Each cable clamp in a 160 A enclosure presses one bare copper conductor, solid or stranded, from 1.5 mm² (1.38 mm across) to 70 mm², onto a flat copper face, and this is the piece that bears on the conductor. Two M5 screws stand 8.75 mm to either side of the clamp's centre, across the conductor, with 9.2 mm spring washers and 9.5 mm heads; at 2 N·m each pulls with about 2,000 N (2 / (0.2 x 0.005)). The tightest place is 31 mm wide between walls, another screw's head begins 10 mm from the centre along the conductor, and with ten clamps in a product the need is 200,000 a year.

The screws pull 8.75 mm from the conductor, so the strap bends like a beam. A flat strip of 16.5 x 1.5 mm would see 2,000 x 8.75 / 6.2 mm³ = 2,800 MPa and fold. I therefore turn its long sides up into a channel 6.5 mm high. It is stamped from 1.5 mm C45, hardened to 32 HRC and zinc plated.

A saddle of 4.5 mm radius, pressed 1.4 mm up into the floor, centres the conductor between the screws. On its own it would leave a 1.38 mm wire loose. A rounded ridge across the saddle therefore comes down to 0.4 mm above the copper and pinches the smallest wire.

The two washers span 26.7 mm, so the strap is 27 mm long and still fits between the walls. Inside, the channel is 13.5 mm wide, which clears the screw heads. The holes are 5.5 mm.

The model, in build123d:

```python
"""Strap."""

from build123d import *

DRAFT = 0.6
CLAMP_PITCH, CLAMP_HOLE = 17.5, 5.5  # two M5 screws at 2 Nm; a clamp opens 11 or more, for stranded conductors to 70 mm2
STRAP_L, STRAP_W, STRAP_H, STRAP_T, STRAP_R, SADDLE_R, SADDLE_H = 27, 16.5, 6.5, 1.5, 2.3, 4.5, 1.4
RIDGE_R, RIDGE_GAP = 3, 0.4  # a ridge across the saddle grips conductors from 1.5 mm2
CUT = Mode.SUBTRACT
FLAT, ACROSS, ALONG = [Plane.XY], [Plane.YZ], [Plane((0, 0, 0), (-1, 0, 0), (0, 1, 0))]


def grow(outline, start, end, draft=DRAFT, mode=Mode.ADD, on=FLAT):
    """Extrudes a sketch from start to end on each plane, narrowing by the draft."""
    solid = extrude(outline, abs(end - start), dir=(0, 0, 1), taper=draft, mode=Mode.PRIVATE)
    solid = solid if end > start else solid.mirror(Plane.XY)
    add([plane.offset(start) * solid for plane in on], mode=mode)


def pad(width, y, start, end, x=(0,), r=0, **how):
    """A rectangle at each x, from y[0] to y[1] or y long about the middle."""
    y0, y1 = y if isinstance(y, tuple) else (-y / 2, y / 2)
    with BuildSketch(mode=Mode.PRIVATE) as plan:
        with Locations([(u, (y0 + y1) / 2) for u in x]):
            RectangleRounded(width, y1 - y0, r) if r else Rectangle(width, y1 - y0)
    grow(plan.sketch, start, end, **how)


def boss(d, start, end, at=((0, 0),), **how):
    with BuildSketch(mode=Mode.PRIVATE) as plan:
        with Locations(*at):
            Circle(d / 2)
    grow(plan.sketch, start, end, **how)


CLAMP_SCREWS = [(s * CLAMP_PITCH / 2, 0) for s in (-1, 1)]


def strap_form(inset, top=STRAP_H):
    """The strap's outside, or with an inset its inside: a channel with a saddle pressed up across its floor."""
    with BuildPart() as form:
        with BuildSketch(Plane.YZ):
            with Locations((0, inset)):
                section = Rectangle(STRAP_W - 2 * inset, top - inset, align=(Align.CENTER, Align.MIN))
            fillet(section.vertices().group_by(Axis.Y)[0], STRAP_R + STRAP_T - inset)
        extrude(amount=STRAP_L, both=True)
        boss(2 * (SADDLE_R + inset), -STRAP_W, STRAP_W, [(0, SADDLE_H - SADDLE_R)], draft=0, mode=CUT, on=ALONG)
        boss(2 * (RIDGE_R - inset), -SADDLE_R, SADDLE_R, [(0, RIDGE_GAP + RIDGE_R)], draft=0, on=ACROSS)
    return form.part


with BuildPart() as strap:
    add(strap_form(0))
    add(strap_form(STRAP_T), mode=CUT)
    pad(STRAP_L, 2 * STRAP_W, 0, STRAP_H, draft=0, mode=Mode.INTERSECT)
    boss(CLAMP_HOLE, 0, STRAP_T, CLAMP_SCREWS, draft=0, mode=CUT)

result = strap.part
```
